The shaft turns a ring of rollers in a pump head 27.5 mm deep. Distances are from the head's mid-plane.

- Two roller discs, 12 mm bore, 2.5 mm thick, inner faces at ±4.5 mm. They are pressed on and must not slip.
- Six pins join the discs and end at ±7 mm. The second disc must still turn freely when it meets them.
- Ball bearings 10 x 19 x 5, inner faces at ±7.75 mm.
- Rear: the shaft stands 9 mm out of the head and ends in a tang 3.5 mm thick, 6.5 mm long.
- Front: flush or below the face. It must accept a screwdriver, and the same tang from a second head on a 4 mm adapter plate.
- Torque 0.6 N m at stall; about 25 N on each bearing.
- Water and ethanol.
- 3,000 a year.

All diameters step down from the middle, so it is turned from stainless 303 bar. The tang and the front slot are milled, and the 10 mm journals are ground for the bearings' inner rings.

A 14 mm collar, 9 mm long, sets the distance between the discs. Next to it each disc seat measures 12.04 mm, a press of 0.04 mm, but only for 1.8 mm. Beyond that the diameter falls to 11.9 mm. The second disc meets the pins while it is still on this loose pilot, so it can be turned until they enter, then pressed home.

The pilot ends in a shoulder at 7.75 mm, which locates the bearing.

In torsion the tang sees about 21 MPa at stall.

The nose ends 0.25 mm below the front face. Its slot is 3.7 mm wide and 5 mm deep. With the adapter plate, a second tang reaches 5 mm below the face, 0.25 mm short of the slot's floor. The front bearing's inner ring surrounds the slot from 1 mm below the face, and a tang as wide as the journal, 10.002 mm, would be 0.002 mm too wide for its 10 mm bore. So the tang is turned down to 9 mm diameter over its 6.5 mm length, which leaves 0.5 mm on each side. A 0.5 mm bevel behind it leads the rear bearing onto its journal.

The part in build123d (millimetres):

```python
"""Rotor shaft."""

from build123d import *

LOW = (Align.CENTER, Align.CENTER, Align.MIN)
HIGH = (Align.CENTER, Align.CENTER, Align.MAX)
CUT = Mode.SUBTRACT
HEAD_DEPTH = 27.5
FACE = HEAD_DEPTH / 2
SHAFT_D, SEAT_D, COLLAR_D, COLLAR_L = 10, 12, 14, 9
TANG_T, TANG_L, SHAFT_SLOT, SHAFT_SLOT_L = 3.5, 6.5, 3.7, 5
TANG_D, TANG_BEVEL = 9, 0.5  # the tang enters the bore of another head's front bearing; the bevel leads this head's rear bearing on
SHAFT_TAIL, SHAFT_NOSE = -FACE - 9, FACE - 0.25
BEARING_Z = 7.75
PRESS = 0.02
EDGE = 0.3
JOURNAL_D = SHAFT_D + 0.002
GRIP_Z, PILOT_R = COLLAR_L / 2 + 1.8, SEAT_D / 2 - 0.05  # a disc turns on its pilot until the roller pins have entered
SHAFT_STEPS = [(COLLAR_D / 2, COLLAR_L / 2), (SEAT_D / 2 + PRESS, COLLAR_L / 2), (SEAT_D / 2 + PRESS, GRIP_Z), (PILOT_R, GRIP_Z + EDGE),
               (PILOT_R, BEARING_Z - EDGE), (PILOT_R - EDGE, BEARING_Z), (JOURNAL_D / 2, BEARING_Z)]  # r, z from the middle outward
SHAFT_PROFILE = [(TANG_D / 2 - EDGE, SHAFT_TAIL), (TANG_D / 2, SHAFT_TAIL + EDGE), (TANG_D / 2, SHAFT_TAIL + TANG_L),
                 (JOURNAL_D / 2, SHAFT_TAIL + TANG_L + TANG_BEVEL), *[(r, -z) for r, z in SHAFT_STEPS[::-1]],
                 *SHAFT_STEPS, (JOURNAL_D / 2, SHAFT_NOSE - EDGE), (JOURNAL_D / 2 - EDGE, SHAFT_NOSE)]

with BuildPart() as shaft:
    with BuildSketch(Plane.XZ):
        Polygon((0, SHAFT_TAIL), *SHAFT_PROFILE, (0, SHAFT_NOSE), align=None)
    revolve(axis=Axis.Z)
    with Locations(*[(0, v, SHAFT_TAIL) for v in (-(SHAFT_D + TANG_T) / 2, (SHAFT_D + TANG_T) / 2)]):
        Box(SHAFT_D, SHAFT_D, TANG_L, align=LOW, mode=CUT)
    with Locations((0, 0, SHAFT_NOSE)):  # for a screwdriver, or the tang of a second head that stands on a 4 mm adapter plate
        Box(SEAT_D, SHAFT_SLOT, SHAFT_SLOT_L, align=HIGH, mode=CUT)

result = shaft.part
```
